A benchtop blood-drawing robot needs a floor that ties its drives, housing and arm rest together. We build 20 a year. Positions are in mm from a point on the machine's middle line, x to the right and y to the rear.

- Two stage supports: M3 screws from below at x = -45.5 and 64.5, y = 120 and 146.
- A guide rail's bar: M4 screws from below at x = -60, 0 and 60, y = 25. The bar must be able to shift 0.4 mm before it is tightened.
- Housing, covering x ±93, y 11 to 159: 2.9 mm tapping screws from below at (±86, 19), (-86, 115), (86, 135) and (-46, 154).
- Arm rest, covering x ±91, y -129 to -7: M3 screws from above at x = ±72, y = -122.5 and -13.5. They reach 4.5 mm below the plate's top.
- Rubber feet 4 mm high stand in rows at y = -119, -32 and 97.
- The arm rest passes down 100 N.

Everything here bolts to one flat face, so the part is a plain plate: aluminium, laser-cut, 186 x 299 mm, which takes in the housing and the arm rest.

The thickness is 4.76 mm. With 100 N midway between the two foot rows under the arm rest, 87 mm apart, bending is 2,175 N mm on 186 x 4.76² / 6 = 702 mm³, or 3.1 MPa. It also gives the arm rest's M3 screws their full 4.5 mm of thread without a point coming out below.

Stage supports and housing get 3.4 mm clearance holes. The rail bar's three holes are 4.8 mm for M4, which gives the 0.4 mm of shift each way. The four arm-rest holes are tapped. Holes are drilled and threads cut in a jig, so the plate needs no milling. Screw heads under it stand within the height of the feet. The corners have a 3 mm radius.

CAD program (OpenSCAD, mm):

```openscad
// Base plate.

$fn = 96;

CLEAR_3 = 3.4;  // ISO 273
FOOT_Y = 13;  // tapped holes under a long stage
FOOT_X = [-55, -20, 20, 55];
PLATE_T = 4.76;
BASE_HALF = 93;
BASE_Y = [-140, 159];
REST_Y = -68;
REST_HOLES = [for (x = [-72, 72], y = [-54.5, 54.5]) [x, y]];
BOX_HOLES = [[-86, 19], [86, 19], [-86, 115], [86, 135], [-46, 154]];
X_STAGE = [9.5, 133];
X_RAIL_Y = 25;
RAIL_BAR_X = [-60, 0, 60];
RAIL_BAR_CLEAR = 4.8;
eps = 0.01;

function both(half) = [-half, half];

// A rectangle with round corners.
module rounded(xs, ys, radius) {
    offset(r = radius)
        translate([xs[0] + radius, ys[0] + radius])
            square([xs[1] - xs[0] - 2 * radius, ys[1] - ys[0] - 2 * radius]);
}

module bore(d, depth, places) {
    for (p = places)
        translate([p[0], p[1], -eps])
            cylinder(d = d, h = depth + 2 * eps);
}

RISER_X = [for (s = [FOOT_X[0], FOOT_X[3]]) X_STAGE[0] - s];
RISER_HOLES = [for (x = RISER_X, y = both(FOOT_Y)) [x, X_STAGE[1] + y]];
RAIL_BAR_HOLES = [for (x = RAIL_BAR_X) [x, X_RAIL_Y]];

difference() {
    linear_extrude(PLATE_T)
        rounded(both(BASE_HALF), BASE_Y, 3);
    bore(CLEAR_3, PLATE_T, concat(RISER_HOLES, BOX_HOLES));
    bore(RAIL_BAR_CLEAR, PLATE_T, RAIL_BAR_HOLES);
    translate([0, REST_Y, 0])
        bore(3, PLATE_T, REST_HOLES);
}
```
